- Keeps lithium grease inside a robot joint's output bearing.
- Carrier: a phosphated steel sleeve, 30.51 mm inside, from z = 0 to 1.7; the seal is bonded to it.
- Running surface: a hard, smooth land of 28.5 mm. Its upper end is a cone, from 28.5 mm at z = 1.25 to 28.1 mm at z = 1.85. The seal is pushed down over this cone. At z = 0 the land ends at a shoulder 30 mm across, which the lip must not touch.
- The grease is below. A fixed flange lies above, at z = 1.85.
- Motion: up to 170 rpm both ways, 0.25 m/s at the land.
- Drag: 0.02 N m at most.
- 5,000 pieces a year.

NBR stands lithium grease and bonds to phosphated steel. The seal is moulded straight onto its sleeve, in a mould that parts at the top face and at the sealing edge.

A heel of rubber, 0.85 mm high and 28.8 mm inside, clears the land by 0.15 mm. The lip hangs from it, down toward the grease, and thins from 0.6 mm at the heel to 0.3 mm at the edge, so it bends rather than squashes.

The free edge is 28.2 mm across. It is therefore stretched by 0.15 mm on the radius, yet still starts outside the cone's 28.1 mm end and is not folded under. I estimate 3.3 N of lip force in all, still to be tested; with a friction of 0.3 the drag is 3.3 × 0.3 × 14.25 mm = 0.014 N m.

The part in build123d (millimetres):

```python
"""Lip seal. Moulded onto its case; the thin lip points at the grease"""

import math
from build123d import *

LEAD = 0.3  # height of the lead-in on the case's outside
NICK = 0.1  # width of that lead-in
SEAL_SEAT_D = 31.1
LAND_D = 28.5
SEAL_H, CASE_WALL = 1.7, 0.32  # captive under the fixed flange
CASE_PRESS = 0.05  # on the diameter, steel in steel
HEEL_D, HEEL_H = 28.8, 0.85  # the ring of rubber that the lip hangs from
LIP_Z, LIP_T, LIP_ROOT = 0.28, 0.3, 0.6  # height of the sealing edge; the lip's thickness there and at the heel
LIP_SQUEEZE = 0.15  # lip and heel swing out by this on the radius: 3.3 N in all, and 0.014 N m of drag when greased


def case_section():
    """From the top of its bore, down the inside and up the outside."""
    out = (SEAL_SEAT_D + CASE_PRESS) / 2
    return [(out - CASE_WALL, SEAL_H), (out - CASE_WALL, 0), (out - NICK, 0), (out, LEAD), (out, SEAL_H)]


def seal_section():
    """From the top of the heel down to the sealing edge, round the lip's end and up its back, then along the case."""
    heel, edge, under, bond = HEEL_D / 2, LAND_D / 2 - LIP_SQUEEZE, SEAL_H - HEEL_H, case_section()[0][0]
    lean = math.atan2(heel - edge, under - LIP_Z)
    return [(heel, SEAL_H), (heel, under), (edge, LIP_Z), (edge + LIP_T * math.cos(lean), LIP_Z - LIP_T * math.sin(lean)),
            (heel + LIP_ROOT, under), (bond, under), (bond, SEAL_H)]


with BuildPart() as seal:
    with BuildSketch(Plane.XZ):
        Polygon(*seal_section(), align=None)
    revolve(axis=Axis.Z)

result = seal.part
```
